This part guides the three jaws of an air gripper and closes its front. Datum: its rear face; jaws at 0/120/240°.
- Body: 54 across, with a 27.9 pilot 1.5 high. Three M4 screws reach 6 mm in at radius 22.5, under the jaws. A 3 mm dowel stands 3 proud at radius 22, 270°.
- Cam: 26 across with flats 10.2 from the axis facing 60/180/300°; it works between heights 1.9 and 16.74.
- Jaws: feet 13.92 wide, 5.92 high, undersides at 7.5; webs 7.97 wide. Closed, the webs span radii 11.5 to 31.5 and the feet's flat tops start at 12.7; hooks as wide as the webs, up to height 16, reach in to radius 4.3, where the cam drives them. The jaws open 4 mm.
- Each jaw takes up to 92 N radially at height 57.
- Cover plate: 33.6 across, 1 thick, flush, held by M2 x 5 screws at radius 12.5, 60/180/300°.
- M4 mounting screws pass through at radius 22, 60/180/300°.
- Stay below height 22. Greased once; 1,500 a year.

The long lever on the jaws settles the outside. At 62 mm across, about 13 mm of each foot's top stays under the slot's lips when open; at the body's 54 mm it would be about 9.

The height is 18: the cam's top at 16.74, 0.26 clearance and the 1 mm plate. That leaves lips up to 4.5 thick over slots 14 wide and 6 high, with a 9 mm neck that clears the webs.

The part is turned from 6061-T6. The cam pocket, 0.3 mm clear all round, and the three T-slots are milled in one clamping so that they share a centre. Hard anodising gives the jaws a wearing face.

A channel 1 mm deep in each slot floor stores grease from the rim to the screw. The dowel gets a radial slot, because the pilot already centres the head and the dowel need only clock it.

The model, in build123d:

```python
"""Guide head."""

from math import cos, radians, sin, sqrt, tan
from build123d import *

JAW_ANGLES = (0, 120, 240)
BETWEEN_JAWS = (60, 180, 300)
BOLT_R = 22  # mounting holes and dowel share this circle
EDGE = 0.3  # broken edges and lead-ins
DRILL_POINT = 118
BODY_D = 54
PILOT_D, PILOT_H = 28, 1.5  # centres the head
MOUNT_D, MOUNT_CBORE_D, MOUNT_CBORE_DEPTH = 4.2, 8, 7  # front mounting: M4 socket screws on PCD 44
LOCATOR_ANGLE = 270
SCREW_D = 4
SCREW_R = 22.5
DOWEL_PROUD = 3
DOWEL_SLOT_W, DOWEL_SLOT_L = 3.05, 4  # a radial slot in the head: the pilot centres it, the dowel only clocks it
DOWEL_SLOT_DEPTH = DOWEL_PROUD + 1
HEAD_D, HEAD_H, NECK_H = 62, 18, 2.5
HEAD_BEVEL_W, HEAD_BEVEL_ANGLE = 3, 30
HEAD_BEVEL_H = HEAD_BEVEL_W * tan(radians(HEAD_BEVEL_ANGLE))
PILOT_DEPTH = PILOT_H + 0.2
SLOT_Z, SLOT_W, SLOT_H, SLOT_NECK_W = 7.5, 14, 6, 9
SLOT_LEAD, SLOT_LEAD_ANGLE = 0.6, 30  # the slots' walls flare at the rim
SLOT_RELIEF = 1  # grease channel from the rim to the head screw; inside that the floor bears the jaw's heel
RECESS_D = 34
PLATE_T = 1
RECESS_Z = HEAD_H - PLATE_T
COVER_SCREW_R = 12.5
COVER_SCREW_D = 2
COVER_THREAD_DEPTH, COVER_DRILL, COVER_DRILL_DEPTH = 4.8, 1.6, 5.8
CAM_D = 26
CAM_FLAT_R, CAM_CORNER, CAM_ROOM = 10.2, 5, 0.3  # three flats pass the cover screws


def polar(r, angle):
    return r * cos(radians(angle)), r * sin(radians(angle))


def around(r, angles, z=0, up=True):
    """Places on a circle, on a face that looks up or down."""
    return [Location((*polar(r, a), z), (0 if up else 180, 0, 0)) for a in angles]


def point_length(d):
    return d / 2 / tan(radians(DRILL_POINT / 2))


def half_section(points, grooves=()):
    """Half a turned piece from its corners (r, z), less its grooves: (open at this diameter, floor diameter, width, middle)."""
    with BuildSketch(Plane.XZ) as section:
        Polygon(*points, align=None)
        for mouth_d, floor_d, width, z in grooves:
            with Locations((mouth_d / 2, z)):
                Rectangle(abs(floor_d - mouth_d), width, mode=Mode.SUBTRACT)
    return section.sketch


def drilled(steps, mouth=EDGE, through=False):
    """The room of a hole along -z: steps of (diameter, depth), a chamfered mouth, and the drill's point if it is blind."""
    corners, top = [(0, 0), (steps[0][0] / 2 + mouth, 0)], mouth
    for d, depth in steps:
        corners += [(d / 2, -top), (d / 2, -depth)]
        top = depth
    corners.append((0, -top - (0 if through else point_length(steps[-1][0]))))
    with BuildPart() as room:
        revolve(half_section(list(dict.fromkeys(corners))), Axis.Z)
    return room.part


def cam_section(room=0.0):
    """The cam seen along its axis; with room, the pocket that it runs in."""
    with BuildSketch() as section:
        Circle(CAM_D / 2 + room)
        RegularPolygon(CAM_FLAT_R + room, 3, major_radius=False, mode=Mode.INTERSECT)
        fillet([v for v in section.vertices() if abs(v.Y) > 1], CAM_CORNER + room)
    return section.sketch


def head_outside():
    """The head's outside, from the rear face to the top."""
    neck, rim = BODY_D / 2, HEAD_D / 2
    return [(neck - EDGE, 0), (neck, EDGE), (neck, NECK_H), (rim - EDGE, NECK_H), (rim, NECK_H + EDGE), (rim, HEAD_H - HEAD_BEVEL_H), (rim - HEAD_BEVEL_W, HEAD_H)]


def plate_recess():
    """The seat for the cover plate, from the head's top inward."""
    return [(RECESS_D / 2 + EDGE / 2, HEAD_H), (RECESS_D / 2, HEAD_H - EDGE / 2), (RECESS_D / 2, RECESS_Z)]


def pilot_recess():
    """The seat for the body's pilot, from the head's rear face inward."""
    return [(PILOT_D / 2 + EDGE, 0), (PILOT_D / 2, EDGE), (PILOT_D / 2, PILOT_DEPTH)]


def slot_flare():
    """A T-slot's wall at the rim, seen from the front: where it starts to flare, and a point outside the head."""
    start = sqrt(HEAD_D**2 - SLOT_W**2) / 2 - SLOT_LEAD
    return [(start, SLOT_W / 2), (HEAD_D / 2, SLOT_W / 2 + (HEAD_D / 2 - start) * tan(radians(SLOT_LEAD_ANGLE)))]


with BuildPart() as head:
    revolve(half_section(head_outside() + plate_recess() + [(0, RECESS_Z), (0, PILOT_DEPTH)] + pilot_recess()[::-1]), Axis.Z)
    extrude(cam_section(CAM_ROOM), HEAD_H, mode=Mode.SUBTRACT)
    chamfer(head.faces().filter_by(Plane.XY).sort_by(Axis.Z)[1].inner_wires()[0].edges(), EDGE)  # leads the cam in
    for angle in JAW_ANGLES:
        with BuildSketch(Plane.YZ.rotated((0, 0, angle))):  # T-slot
            with Locations((0, SLOT_Z)):
                Rectangle(SLOT_W, SLOT_H, align=(Align.CENTER, Align.MIN))
                Rectangle(SLOT_NECK_W, HEAD_H, align=(Align.CENTER, Align.MIN))
        extrude(amount=HEAD_D, mode=Mode.SUBTRACT)
    with BuildSketch(Plane.XY.offset(SLOT_Z)):  # the slots' mouths
        with PolarLocations(0, len(JAW_ANGLES)):
            Polygon(*[(x, -y) for x, y in slot_flare()], *slot_flare()[::-1], align=None)
    extrude(amount=SLOT_H, mode=Mode.SUBTRACT)
    with BuildSketch(Plane.XY.offset(SLOT_Z)):  # grease channels
        with PolarLocations(HEAD_D / 2, len(JAW_ANGLES)):
            SlotCenterToCenter(HEAD_D - 2 * SCREW_R, SLOT_NECK_W)
    extrude(amount=-SLOT_RELIEF, mode=Mode.SUBTRACT)
    with Locations(*around(BOLT_R, BETWEEN_JAWS, HEAD_H)):
        add(drilled([(MOUNT_CBORE_D, MOUNT_CBORE_DEPTH), (MOUNT_D, HEAD_H)], through=True), mode=Mode.SUBTRACT)
    with Locations(*around(COVER_SCREW_R, BETWEEN_JAWS, RECESS_Z)):
        add(drilled([(COVER_SCREW_D, COVER_THREAD_DEPTH), (COVER_DRILL, COVER_DRILL_DEPTH)]), mode=Mode.SUBTRACT)
    with Locations(*around(SCREW_R, JAW_ANGLES, up=False)):
        add(drilled([(SCREW_D, SLOT_Z)], through=True), mode=Mode.SUBTRACT)
    with BuildSketch():  # the dowel's slot
        with PolarLocations(BOLT_R, 1, LOCATOR_ANGLE):
            SlotOverall(DOWEL_SLOT_L, DOWEL_SLOT_W)
    extrude(amount=DOWEL_SLOT_DEPTH, mode=Mode.SUBTRACT)
    chamfer(head.edges(Select.LAST).group_by(Axis.Z)[0], EDGE)

result = head.part
```
